This is the sensing body of a force sensor in a robot's tool end, 1,500 a year. It joins the tool flange to the housing and turns load into strain. Three gauges of 5 × 5 mm are glued on its upper face.

Datum: the tool axis, with the seat at z = 0.
- Tool flange, in the middle: a raised seat of Ø32, a centring pin of Ø7.96, six M4 screws and three 4 mm dowels on Ø24. Beyond Ø32 the flange lies 1 mm lower.
- Housing, outside: bore Ø78, with a seat from Ø63.6 outward, six M3 screws and two 4 mm dowels on Ø71.
- A circuit board stands 18 mm above the seat on three M3 posts, on Ø71.

It measures 100 N and 10 N·m. A force of 100 N along the axis must give at least 30 microstrain under the gauges. It must survive the wrist's peak of 56 N·m of tilt. The room is sealed and dry.

Strain has to gather under the gauges and vanish again after an overload, so I want a strong aluminium: 7075-T6. A 10 mm disc is turned, then milled to a hub, a rim and three spokes 6 mm wide.

Each spoke ends on a leaf 1.5 mm thick, with a 3 mm slot behind it. The leaf gives way where a stiff rim would clamp the spoke, so the spoke bends as a cantilever and most near the hub. The gauges sit there, at a radius of 20 mm. For 100 N along the axis each spoke takes 33 N at 9.75 mm from the gauge. That is 33 × 9.75 / 100 = 3.2 MPa, or 45 microstrain.

A tilt of 56 N·m loads one spoke with about 1,250 N, which gives 170 MPa at its root. The thin leaf also twists and works harder, so this overload is to be tested. There is no stop for anything harder. All window corners have 2 mm radii.

The part in build123d (millimetres):

```python
"""Sensor flexure."""

import math
from functools import cache
from build123d import *

SLIP = 0.02  # a side, on pilots
LEAD_IN = 0.5
CLEARANCE = {3: 3.4, 4: 4.5, 5: 5.5, 6: 6.6, 8: 9}
CLAMP_WIDTH = 11
SPIGOT = 2.5
BEARING_WIDTH, SEAL_WIDTH, PRELOAD_GAP, STEADY_WIDTH, TUBE_HUB = 7, 4, 1.5, 4, 3
RETAINER_ROOM = 2
GEAR_PILOT = 4
OUTER_SCREWS = 12
INNER_SCREWS = 16
CORD = 1.5
CORD_GROOVE = 2
STAR_HIGH = 5.2
STAR_THICK = 2
SHIM = 1
DISC_CONE = 0.25
SOLENOID_SPAN = 21
BOARD_POST = 18
PLATE_POST = 8
BOARD_THICK = 1.6
POLE, TRACK_GAP, READER, READ_GAP = 1.28, 3.6, 0.9, 0.4  # the iC-MU's pole width, and the distance of its two rows of sensors
CODE_RING = 4
CODE_CAP = 1.5
EARTH_INSET = 7.5


def polar(r, degrees, z=0):
    return (r * math.cos(math.radians(degrees)), r * math.sin(math.radians(degrees)), z)


class Size:
    """One size of joint module. Its axis is z, with the lid above and the output below; the neck points to +x at z = 0.
    plugs: x, y and turn of the board's sockets for power (shaft side, neck side), bus (the same), motor and brake.
    discs: outside and inside diameter, thickness, newtons and number of the brake's nested disc springs.
    earth_arms: the wire plate's arms that carry the earth screws of the shaft's and the neck's side.
    pole_pairs: of the master tracks of the motor's and the output's encoder ring."""

    def __init__(self, **sizes):
        vars(self).update(sizes)
        self.clamped = self.band > CLAMP_WIDTH
        self.face = self.mouth - self.band / 2
        self.nose = self.face - SPIGOT if self.clamped else self.mouth - self.band + 0.5
        self.gear_face = self.mouth + self.disc
        self.spline_top = self.gear_face + self.spline_width
        self.brim_top = self.ledge - self.plate
        self.cord_r = (self.plate_cord + CORD) / 2
        self.brim_r = self.cord_r - CORD_GROOVE
        self.race_top = self.brim_top - self.brim
        self.race_low = self.race_top - self.race_width
        self.stack_low = self.ledge + 1.5 + self.coil
        self.stack_top = self.stack_low + self.stack
        self.lead_height = self.stack_top + 2
        self.front_bearing = self.gear_face + GEAR_PILOT - BEARING_WIDTH
        self.front_seal = self.front_bearing - PRELOAD_GAP - SEAL_WIDTH
        self.hub = self.nose - TUBE_HUB
        self.rear_seal = self.ledge + 2.5
        self.cam_low = self.gear_face + GEAR_PILOT + 1
        self.cam_top = self.spline_top + 3
        self.seat_r, self.collar_r = self.shaft_r + 1.5, self.shaft_r + 2.5
        self.cam_seat = self.cam_low + 1.2
        self.cam_key = (self.cam_seat + self.cam_top) / 2
        self.ceiling = self.deck - BEARING_WIDTH
        self.roof = self.ceiling + self.wall
        self.rear_bearing = self.ceiling + RETAINER_ROOM
        self.spacer = self.rear_bearing + BEARING_WIDTH
        self.star = self.deck + STAR_HIGH
        self.top_plate = self.star + STAR_THICK
        across, _, thick, _, count = self.discs
        self.shim_r = math.ceil(across + 0.5) / 2
        self.disc_heights = [self.top_plate + SHIM + k * thick for k in range(count)]
        self.clip_seat = self.disc_heights[-1] + thick + DISC_CONE
        self.board = self.deck + BOARD_POST
        tracks = [pairs * POLE / math.pi for pairs in self.pole_pairs]
        motor_reader, output_reader = (round(4 * (track - TRACK_GAP / 2)) / 4 for track in tracks)
        self.readers = ((0, motor_reader), (-output_reader, 0))
        self.code_r = [math.ceil(track + TRACK_GAP / 2) for track in tracks]
        self.cap = CODE_CAP * (tracks[0] - 1.5 * TRACK_GAP < self.shaft_r)  # the inner track then lies over the shaft's end
        self.motor_ring = self.board - READER - READ_GAP - CODE_RING - self.cap
        self.shaft_top = self.motor_ring + CODE_RING - 0.5
        self.steady = self.shaft_top - STEADY_WIDTH
        self.output_ring = self.board + BOARD_THICK + READER + READ_GAP
        self.wire_plate = self.board + BOARD_THICK + PLATE_POST
        self.board_r = self.post_r + 3.8
        self.way_x = self.brake_r - 2  # the board is cut away beyond this for the wires
        self.post_spots = [polar(self.post_r, a) for a in self.posts]
        # A lug's wire leaves along x: toward the shaft, or across its arm toward the neck
        self.earths = [Rot(0, 0, arm) * Pos(self.post_r - EARTH_INSET, 0) * Rot(0, 0, turn) for arm, turn in zip(self.earth_arms, (180, -90))]
        self.outer_angles = [self.posts[0] + k * 360 / OUTER_SCREWS for k in range(OUTER_SCREWS)]
        self.outer_spots = [polar(self.outer_r, a) for a in self.outer_angles]
        steps = INNER_SCREWS + 2 * self.clamped  # two places are left for the dowels
        angles = [(k + (not self.clamped) / 2) * 360 / steps for k in range(steps)]
        self.inner_spots = [polar(self.inner_r, a) for a in angles if a % 180]
        self.dowel_spots = [(self.inner_r, 0, 0), (-self.inner_r, 0, 0)]
        self.brake = Rot(0, 0, self.brake_angle) * Pos(self.brake_r, 0, self.deck)
        self.solenoid_posts = [self.brake * Pos(0, side * SOLENOID_SPAN / 2) for side in (1, -1)]


SMALL = Size(
    name="Small", r=45, mouth=-55, neck=54.85, band=10, rim=32, slant=19, rim_shift=0.8, top=59, lean=0, crown=9,
    post_r=36.5, posts=(60, 180, 300), lid_posts=(10, 10, 10),
    wall=3, pilot=39, disc=4.5, ledge=-20, deck=12, brake_r=33.5, brake_angle=120, star_hub=14,
    pitch_r=21.5, spline_r=32, spline_width=12, gear_r=41.5, race_width=11.5, brim=2, plate=4,
    screw=3, screw_length=25, inner_r=27, inner_seat=-57, outer_r=37.7, plate_cord=66, discs=(31.7, 20.4, 0.4, 80, 2),
    stator_r=30, gap_r=19, stack=14, coil=4, shaft_r=10, bearing_r=16, clip=1.2, groove=0.5,
    track_r=9, front_seal_r=13, rear_seal_r=16, steady_r=7.5, tube_r=5, waist_r=5.8, bore_r=3.75, pole_pairs=(32, 32), bundle=2.6, grommet=10, arch=24,
    plugs=((-21, -10, 180), (23, 0, 0), (-29, -10, 90), (23, 9.5, 90), (20.5, -15.5, -60), (-9.5, 16.5, 30)), earth_arms=(180, 60))
SENSOR_THICK = 10
SENSOR_HUB = 16
SENSOR_RIM = 32
SPOKE = 6
SPOKE_FILLET = 2
LEAF_AT, LEAF_THICK, LEAF_LENGTH, LEAF_SLOT = 29, 1.5, 24, 3
SENSOR_SPOKES, SENSOR_POSTS = (0, 120, 240), (60, 180, 300)
SENSOR_SCREW_R = 35.5
HUB_SCREW_R = 12
HUB_PILOT = 4
SENSOR_PIN = 4
RIM_SPOTS = [polar(SENSOR_SCREW_R, 30 + 60 * k) for k in range(6)]
HUB_SPOTS = [polar(HUB_SCREW_R, 30 + 60 * k) for k in range(6)]
SENSOR_HUB_PINS = [polar(HUB_SCREW_R, a) for a in SENSOR_POSTS]
SENSOR_RIM_PINS = [polar(SENSOR_SCREW_R, a) for a in (45, 195)]
TOOL_POSTS = [polar(SENSOR_SCREW_R, a) for a in SENSOR_POSTS]


def section(corners):
    """A section in the XZ plane. A corner is (r, z); a third number is its chamfer or, if negative, its radius."""
    with BuildSketch(Plane.XZ) as half:
        with BuildLine():
            Polyline(*[c[:2] for c in corners], close=True)
        make_face()
        for r, z, size in (c for c in corners if len(c) == 3):
            corner = half.vertices().sort_by_distance((r, z, 0))[0]
            chamfer(corner, size) if size > 0 else fillet(corner, -size)
    return half.sketch


def ring_profile(bore_r, r, high, edge=0):
    return [(*c, edge) if edge else c for c in ((bore_r, 0), (r, 0), (r, high), (bore_r, high))]


def sensor_profile():
    return [*ring_profile(HUB_PILOT, SMALL.pilot - SLIP, SENSOR_THICK, LEAD_IN)[:3], (HUB_PILOT, SENSOR_THICK)]


def sensor_windows():
    with BuildSketch() as windows:
        Circle(SENSOR_RIM)
        Circle(SENSOR_HUB, mode=Mode.SUBTRACT)
        with PolarLocations(SENSOR_RIM / 2 + 2, len(SENSOR_SPOKES)):
            Rectangle(SENSOR_RIM, SPOKE, mode=Mode.SUBTRACT)
        with PolarLocations(LEAF_AT + SPOKE / 2, len(SENSOR_SPOKES)):
            Rectangle(SPOKE, SENSOR_RIM, mode=Mode.SUBTRACT)
        fillet(windows.vertices(), SPOKE_FILLET)
    return windows.sketch


def leaf_slots():
    """The middles of the slots behind the leaves; x runs along each."""
    return [Rot(0, 0, angle) * Pos(LEAF_AT + LEAF_THICK + LEAF_SLOT / 2, 0) * Rot(0, 0, 90) for angle in SENSOR_SPOKES]


@cache
def make_sensor_flexure():
    """Three spokes carry the tool flange. Each ends on a thin leaf, so it bends as a cantilever, and most under its gauge at the hub:
    45 microstrain for 100 N along the tool, 40 across it, 290 for a tilt of 10 N m."""
    with BuildPart() as flexure:
        revolve(section(sensor_profile()), Axis.Z)
        extrude(sensor_windows(), SENSOR_THICK, mode=Mode.SUBTRACT)
        with BuildSketch(), Locations(*leaf_slots()):
            SlotOverall(LEAF_LENGTH, LEAF_SLOT)
        extrude(amount=SENSOR_THICK, mode=Mode.SUBTRACT)
        with Locations(*RIM_SPOTS):
            Hole(CLEARANCE[3] / 2)
        with Locations(*HUB_SPOTS):
            Hole(CLEARANCE[4] / 2)
        with Locations(*SENSOR_HUB_PINS, *SENSOR_RIM_PINS):
            Hole(SENSOR_PIN / 2 + SLIP)
        with Locations(*TOOL_POSTS):
            Hole(3 / 2)
    return flexure.part


result = make_sensor_flexure()
```
